A small servo needs a bottom that closes the case, holds the circuit board up and lets the lead out. Sizes in millimetres from the middle of the underside, z up, x along the case.
- The case above ends at z 4.4, where it measures 40.3 x 19.6 with walls 1 mm thick. A screw post fills each of its inside corners, from the walls in to x ±16.05 and y ±5.65, and is rounded there by 1.6.
- Four 2 mm screws enter from below at x ±18.1, y ±7.7. Their heads, 3.5 across and 1.3 high, may not stand below z 0, and bear at z 1.4.
- The board's underside lies at z 5.2. It must be pressed upward against ledges at x -13 and -7 on both side walls, and against a motor at x 10.15. Leave at least 3 mm below it for components.
- A rubber boot leaves the end at -x, centred at z 3.2. Its neck is 6 wide and 2.9 high, and should be squeezed by about 0.5.
- The mould has no side slides.

One shallow moulding in glass-filled PBT does all three jobs. The sides lean by 4°, and the core above forms the room, the screw holes and the boot's notch in one straight pull.

A lip 0.8 mm thick rises inside the case with 0.1 mm of play, and so locates the cover. On top of it stand six small pads, at the four ledges and on both sides of the motor. They reach 0.04 mm past the board's underside, so tightening the screws nips the board without a fastener of its own.

The four corners are cut back to z 1.4, and the screw heads end 0.1 mm above the underside. The floor is 1.2 mm thick, which leaves 4 mm under the board.

The notch for the boot is 6 mm wide, with its floor at z 2. The case's edge closes it at 2.4 mm, so a 2.9 mm neck is squeezed by the 0.5 mm asked for.

The model, in FreeCAD:

```python
"""Base cover."""

import FreeCAD as App
import Part
from FreeCAD import Vector
from math import radians, sqrt, tan

LENGTH = 40.7
WIDTH = 20
CORNER_R = 0.7
LOWER_SEAM_Z = 4.4
UPPER_SEAM_Z = 25.4
WALL = 1.2
DRAFT = 0.5
BASE_DRAFT = 4
LIP, LIP_PLAY = 0.8, 0.1
SCREW_X, SCREW_Y = 18.1, 7.7
POST_R, POST_CORNER_R, POST_FILLET, FLOOR_FILLET = 2.05, 1.6, 0.55, 0.3
PAD_H, PAD_INSET, RELIEF_R = 1.4, 0.7, 2.1
OUTPUT_FROM_END = 10.5
OUTPUT_CENTRES, MOTOR_CENTRES = 11, 9
OUTPUT_X = OUTPUT_FROM_END - LENGTH / 2
CENTRE_X = OUTPUT_X + OUTPUT_CENTRES
MOTOR_X = CENTRE_X + MOTOR_CENTRES
BOARD_Z = 5.2
BOARD_PLAY = 0.2
LEDGE_X = (-13, -7)
NIP_PAD_L, NIP_PAD_W, BOARD_NIP = 1.2, 0.6, 0.04  # pads on the base's lip press the board against its ledges and the motor
PASSAGE_D = 2.2
LEAD_Z = 3.2
NOTCH_W = 6
CASE_TAPER = 2 * (UPPER_SEAM_Z - LOWER_SEAM_Z) * tan(radians(DRAFT))
FOOT_L, FOOT_W = LENGTH - CASE_TAPER, WIDTH - CASE_TAPER  # the case at its lower seam
LOWER_WALL = CASE_TAPER / 2 + 1
SCREWS = [(sx * SCREW_X, sy * SCREW_Y) for sx in (-1, 1) for sy in (-1, 1)]
BASE_ROOM_INSET = LIP_PLAY + LIP
BASE_LIP_Z = BOARD_Z - BOARD_PLAY
NOTCH_Z = 2 * LEAD_Z - LOWER_SEAM_Z


def rounded_outline(corners, z):
    """A closed wire at z through square corners (x, y, radius)."""
    points = [Vector(x, y, z) for x, y, r in corners]
    arcs = []
    for i, (x, y, r) in enumerate(corners):
        p = points[i]
        back = (points[i - 1] - p).normalize() * r
        ahead = (points[(i + 1) % len(points)] - p).normalize() * r
        middle = p + (back + ahead) * (1 - 1 / sqrt(2))
        arcs.append((p + back, middle, p + ahead))
    edges = []
    for i, (start, middle, end) in enumerate(arcs):
        edges.append(Part.Arc(start, middle, end).toShape())
        edges.append(Part.LineSegment(end, arcs[(i + 1) % len(arcs)][0]).toShape())
    return Part.Wire(edges)


def rounded_rectangle(length, width, r, z, x=0, y=0):
    return rounded_outline([(x + sx * length / 2, y + sy * width / 2, r) for sx, sy in ((1, 1), (-1, 1), (-1, -1), (1, -1))], z)


def rectangle(length, width, z):
    x, y = length / 2, width / 2
    return Part.makePolygon([Vector(x, y, z), Vector(-x, y, z), Vector(-x, -y, z), Vector(x, -y, z), Vector(x, y, z)])


def centred_box(length, width, height, x, y, z):
    """A box centred on x and y that stands on z."""
    return Part.makeBox(length, width, height, Vector(x - length / 2, y - width / 2, z))


def room_outline(z, wall, inset=0, narrowing=0):
    """The inside of the case, between its walls and its four screw posts."""
    inset += narrowing
    wall_x, wall_y = LENGTH / 2 - wall - inset, WIDTH / 2 - wall - inset
    post_x, post_y = SCREW_X - POST_R - inset, SCREW_Y - POST_R - inset
    fillet = POST_FILLET - narrowing
    quarter = [(wall_x, post_y, fillet), (post_x, post_y, POST_CORNER_R + inset), (post_x, wall_y, fillet)]
    corners = quarter + [(-x, y, r) for x, y, r in reversed(quarter)]
    corners += [(-x, -y, r) for x, y, r in quarter] + [(x, -y, r) for x, y, r in reversed(quarter)]
    return rounded_outline(corners, z)


def tapered_room(z, wall, inset, height, angle=DRAFT):
    """The room drawn up (or down, with a negative height) with draft: it narrows as it goes."""
    narrowing = abs(height) * tan(radians(angle))
    return Part.makeLoft([room_outline(z, wall, inset), room_outline(z + height, wall, inset, narrowing)], True, True)


def screw_passage(z, length):
    """The four case screws' holes, which widen from z upward."""
    end_r = PASSAGE_D / 2 + length * tan(radians(DRAFT))
    return [Part.makeCone(PASSAGE_D / 2, end_r, length, Vector(x, y, z)) for x, y in SCREWS]


def boot_notch():
    return centred_box(2 * (LOWER_WALL + BASE_ROOM_INSET + POST_FILLET), NOTCH_W, BASE_LIP_Z - NOTCH_Z, -LENGTH / 2, 0, NOTCH_Z)


narrowing = 2 * (LOWER_SEAM_Z - PAD_H) * tan(radians(BASE_DRAFT))
base = Part.makeLoft([
    rounded_rectangle(FOOT_L, FOOT_W, CORNER_R, LOWER_SEAM_Z),
    rounded_rectangle(FOOT_L - narrowing, FOOT_W - narrowing, CORNER_R - narrowing / 2, PAD_H),
], True, True)

# Chamfered pad, relieved at the corners for the screw heads
pad = Part.makeLoft([
    rectangle(FOOT_L - narrowing, FOOT_W - narrowing, PAD_H),
    rectangle(FOOT_L - 3 * PAD_INSET, FOOT_W - 2 * PAD_INSET, 0),
], True, True)
base = base.fuse(pad).removeSplitter()
reliefs = []
for sx in (-1, 1):
    for sy in (-1, 1):
        outline = rounded_rectangle(4 * RELIEF_R, 4 * RELIEF_R, RELIEF_R, 0, sx * (SCREW_X + RELIEF_R), sy * (SCREW_Y + RELIEF_R))
        reliefs.append(Part.Face(outline).extrude(Vector(0, 0, PAD_H)))
base = base.cut(reliefs)

# Lip, with pads that nip the board
lip = tapered_room(LOWER_SEAM_Z, LOWER_WALL, LIP_PLAY, BASE_LIP_Z - LOWER_SEAM_Z, BASE_DRAFT)
base = base.fuse(lip).removeSplitter()
room = tapered_room(BASE_LIP_Z, LOWER_WALL, BASE_ROOM_INSET, WALL - BASE_LIP_Z)
room = room.makeFillet(FLOOR_FILLET, [e for e in room.Edges if e.CenterOfMass.z < WALL + 1e-3])
base = base.cut(room)
nip_pads = [
    centred_box(NIP_PAD_L, NIP_PAD_W, BOARD_Z + BOARD_NIP - BASE_LIP_Z, x, side * (WIDTH / 2 - LOWER_WALL - LIP_PLAY - LIP / 2), BASE_LIP_Z)
    for x in (*LEDGE_X, MOTOR_X) for side in (-1, 1)
]
base = base.fuse(nip_pads).removeSplitter()
base = base.cut(boot_notch())
base = base.cut(screw_passage(PAD_H, LOWER_SEAM_Z - PAD_H))

result = base.removeSplitter()
Part.show(result)
```
